Lower half of a round sensor head that spins at 3,000 rpm on a drone; 20,000 a year, outdoors. Datum: the head's axis at the joint with the cover, lens toward −y.

The cover's rim has radius 32.4, cut flat at y −21, with screw bosses at (±22, 2) and (0, 24) ending at z 0. The spindle's 20 mm face lies at z −12. It has a 6 mm pilot, 1.4 high, and M2 threads at radius 6.3, at 90°, 220° and 320°.

The lens plate fills the flat, 47 wide at the joint and 37 at the bottom, with its back at y −18.3. Its circuit board's face is at y −9 and its lower edge at z −9.8. Together they pull outward with 15 N, shared equally with the cover. A steel balance pin, 6 × 20, stands at (0, 16.4). Two side lamps fill the rim at ±x: 26 wide at the top, 18 at the bottom, 4.5 high.

At 3,000 rpm every gram counts, so this is a thin moulding: polycarbonate, 1.4 mm, tough if a branch hits it. The side tapers from 32.4 mm radius at the rim to 28 at the floor, which releases it from the mould.

The floor carries the spindle's pilot hole, 6.1 mm, and three 2.4 mm screw holes. The cover's screws go up through wells of 4.6 mm, so their heads bear on a web right at the joint.

The optics are the main load. Two ribs, at x ±14.5, fill the space between the lens plate's back and the board. They trap both and stop them moving either way. Each takes a quarter of 15 N, 3.8 N, over a root of 1.2 × 9.2 mm: 0.3 MPa. Their corners are chamfered, so the optics drop in from above.

A cup, 2.8 mm deep, holds the foot of the balance pin. The rim has openings for the lamps and a notch for prising the cover off.

The part in CadQuery (millimetres):

```python
"""Head base."""

import math
import cadquery as cq

DRAFT = 1
PIN_DRAFT = 0.6
CLEAR, WELL, WELL_BOSS = 2.4, 4.6, 7
SPINDLE_PILOT_D = 6
SPINDLE_SCREW_R, SPINDLE_SCREW_ANGLES = 6.3, (90, 220, 320)  # uneven, so the head fits one way only
HEAD_R, HEAD_END_R, HEAD_HALF, HEAD_FLAT, HEAD_WALL = 32.4, 28, 12, 21, 1.4
BEZEL_HALF, BEZEL_END_HALF = 23.6, 18.4
HEAD_BOARD_Y = -9
OPTICS_STOP_X, OPTICS_STOP_T, OPTICS_STOP_H, OPTICS_LEAD_IN = 14.5, 1.2, 2.4, 0.4
HEAD_SCREWS = [(-22, 2), (22, 2), (0, 24)]
SIDE_LAMP_HALF, SIDE_LAMP_H, SIDE_LAMP_GAP = (13, 9), 4.5, 0.1
WEIGHT_Y, WEIGHT = 16.4, (6, 20)  # with the housing's heavier rear, balances the optics and their board
M2_CLEAR = 2.4


def tan(degrees):
    return math.tan(math.radians(degrees))


def polar(r, degrees):
    return r * math.cos(math.radians(degrees)), r * math.sin(math.radians(degrees))


def post(d, z0, z1, at, draft):
    """A round post or hole, d across at z0, which narrows down toward z1 by its draft."""
    h = z0 - z1
    cone = cq.Solid.makeCone(d / 2, d / 2 - h * tan(draft), h, cq.Vector(*at, z0), cq.Vector(0, 0, -1))
    return cq.Workplane(obj=cone)


def both_sides(half):
    """A symmetric outline from its right half, listed from the top down."""
    return [*[(-x, y) for x, y in half if x], *half[::-1]]


def head_body(wall=0.0):
    """The base of the head; with wall, the room in it."""
    r, end, high, corner = HEAD_R - wall * 1.07, HEAD_END_R - wall * 0.7, HEAD_HALF - wall, 2 - wall
    flat, lean = wall - HEAD_FLAT, tan(0.6)
    front = (
        cq.Workplane("YZ")
        .polyline([(flat - lean, 1), (flat + 13 * lean, -13), (-40, -13), (-40, 1)])
        .close()
        .extrude(40, both=True)
    )
    return (
        cq.Workplane("XZ")
        .polyline([(0, 0), (r, 0), (end, -high), (0, -high)])
        .close()
        .revolve(360, (0, 0, 0), (0, 1, 0))
        .faces("<Z")
        .edges()
        .fillet(corner)
        .cut(front)
    )


def bezel_outline(grow):
    high = HEAD_HALF - HEAD_WALL - 0.2 + min(grow, 0.2)
    return both_sides([(BEZEL_END_HALF + grow, high), (BEZEL_HALF + grow, 0), (BEZEL_END_HALF + grow, -high)])


def side_lamp_cut(grow):
    points = both_sides([(SIDE_LAMP_HALF[0] + grow, grow - SIDE_LAMP_GAP), (SIDE_LAMP_HALF[1] + grow, -SIDE_LAMP_H - grow)])
    return cq.Workplane("YZ").workplane(offset=26.5).polyline(points).close().extrude(13.5)


def bezel_cut():
    return cq.Workplane("XZ").workplane(offset=HEAD_FLAT - 2.5).polyline(bezel_outline(0.15)).close().extrude(3.5)


def pry_notch():
    """In the base's rim, opposite the lens."""
    return cq.Workplane("XY", origin=(0, HEAD_R - 1, -0.3)).box(6, 4, 0.6)


def optics_stop():
    """Rib between the bezel's back and the board's face, which holds the optics in as the head spins."""
    y0, y1 = HEAD_WALL + 1.3 - HEAD_FLAT, HEAD_BOARD_Y - 0.05
    h = OPTICS_STOP_H + 0.3
    lean = h * tan(0.5)
    return (
        cq.Workplane("XY", origin=(OPTICS_STOP_X, (y0 + y1) / 2, floor - 0.3))
        .rect(OPTICS_STOP_T, y1 - y0)
        .workplane(offset=h)
        .rect(OPTICS_STOP_T - 2 * lean, y1 - y0 - 2 * lean)
        .loft(ruled=True)
        .edges("|X and >Z")
        .chamfer(OPTICS_LEAD_IN)
    )


SPINDLE_SCREWS = [polar(SPINDLE_SCREW_R, angle) for angle in SPINDLE_SCREW_ANGLES]

floor, weight_d = HEAD_WALL - HEAD_HALF, WEIGHT[0]
stop = optics_stop()
part = (
    head_body()
    .cut(head_body(HEAD_WALL))
    .cut(bezel_cut())
    .union(stop)
    .union(stop.mirror("YZ"))
    .union(post(weight_d + 2.6, floor + 2.8, floor - 0.3, (0, WEIGHT_Y), -DRAFT))  # cup of the balance weight
    .cut(cq.Workplane("XY", origin=(0, WEIGHT_Y, floor)).circle((weight_d + 0.1) / 2).extrude(-floor))
)

# screw wells and the spindle's holes
for p in HEAD_SCREWS:
    part = part.union(post(WELL_BOSS, 0, floor - 0.3, p, -PIN_DRAFT))
for p in HEAD_SCREWS:
    part = part.cut(post(WELL, -HEAD_WALL, -HEAD_HALF - 1, p, -PIN_DRAFT))
lamp = side_lamp_cut(SIDE_LAMP_GAP)
part = (
    part.cut(cq.Workplane("XY").pushPoints(HEAD_SCREWS).circle(CLEAR / 2).extrude(-6))
    .cut(cq.Workplane("XY", origin=(0, 0, floor)).circle((SPINDLE_PILOT_D + 0.1) / 2).extrude(-2))
    .cut(cq.Workplane("XY", origin=(0, 0, floor)).pushPoints(SPINDLE_SCREWS).circle(M2_CLEAR / 2).extrude(-2))
    .cut(lamp)
    .cut(lamp.mirror("YZ"))
    .cut(pry_notch())
)

result = part
```
